A camcorder battery slides onto two fixed pins in the end wall of its bay. Design the pin. Each light has four, which makes 80,000 a year.

The moulded wall is 3.5 mm thick. It has a 2.34 mm hole, with a recess on the battery side 4.2 mm across and 1.1 mm deep. The battery comes right up to the wall, so only the contact itself may stand out of it. The battery's terminals take a 2.5 mm pin.

Behind the wall, a standard E-clip for a 1.9 mm groove, 0.5 mm thick, holds the pin against pulling. The wire arrives in a push-on crimp socket made for a 2.36 mm pin, and that socket needs about 4 mm of pin behind the clip.

Current is up to 2.1 A. The battery is fitted and removed often.

At this number I cold head the pin from brass wire and roll the groove, which wastes almost no metal. C260 brass is soft enough to head and conducts well. Nickel plating takes the wear of the battery sliding on and off.

The nose is 2.5 mm in diameter for the battery. Below it a collar, 4 mm across and 1 mm thick, sits in the recess with its face 0.1 mm under the wall, so the battery still reaches the wall. The nose stands 5 mm above the collar.

The tail is 2.36 mm, which fits the crimp socket and presses lightly into the 2.34 mm hole. The groove starts 2.5 mm under the collar, 0.1 mm beyond the wall, so the clip lies close behind it. That clip is listed for shafts of 2.5 to 3 mm, so its hold on this tail is to be tested. The tail runs on to 7.5 mm and leaves over 4 mm for the socket. Even in the 1.9 mm groove, 2.1 A is only 0.74 A/mm². Both ends have 0.4 mm chamfers to lead in.

The part in CadQuery (millimetres):

```python
"""Contact pin. z = 0 is the underside of the collar, 1.1 mm below the battery side of the wall; the nose points up."""

import cadquery as cq

CONTACT_D = 2.5
CONTACT_COLLAR = 4
CONTACT_NOSE = 6
CONTACT_TAIL = 7.5
CLIP_AT = 2.5
CLIP_GROOVE = 1.9
CLIP_T = 0.5
TAIL_D = 2.36


def make_ring(bore, d, length):
    return cq.Workplane("XY").circle(d / 2).circle(bore / 2).extrude(length)


pin = (
    cq.Workplane("XY")
    .circle(TAIL_D / 2)
    .extrude(-CONTACT_TAIL)  # drawn plain, without the knurl under the collar
    .union(cq.Workplane("XY").circle(CONTACT_COLLAR / 2).extrude(1))
    .union(cq.Workplane("XY").circle(CONTACT_D / 2).extrude(CONTACT_NOSE))
    .edges("<Z or >Z")
    .chamfer(0.4)
    .cut(
        make_ring(CLIP_GROOVE, CONTACT_COLLAR, CLIP_T + 0.05)
        .translate((0, 0, -CLIP_AT - CLIP_T - 0.05))
    )
)

result = pin
```
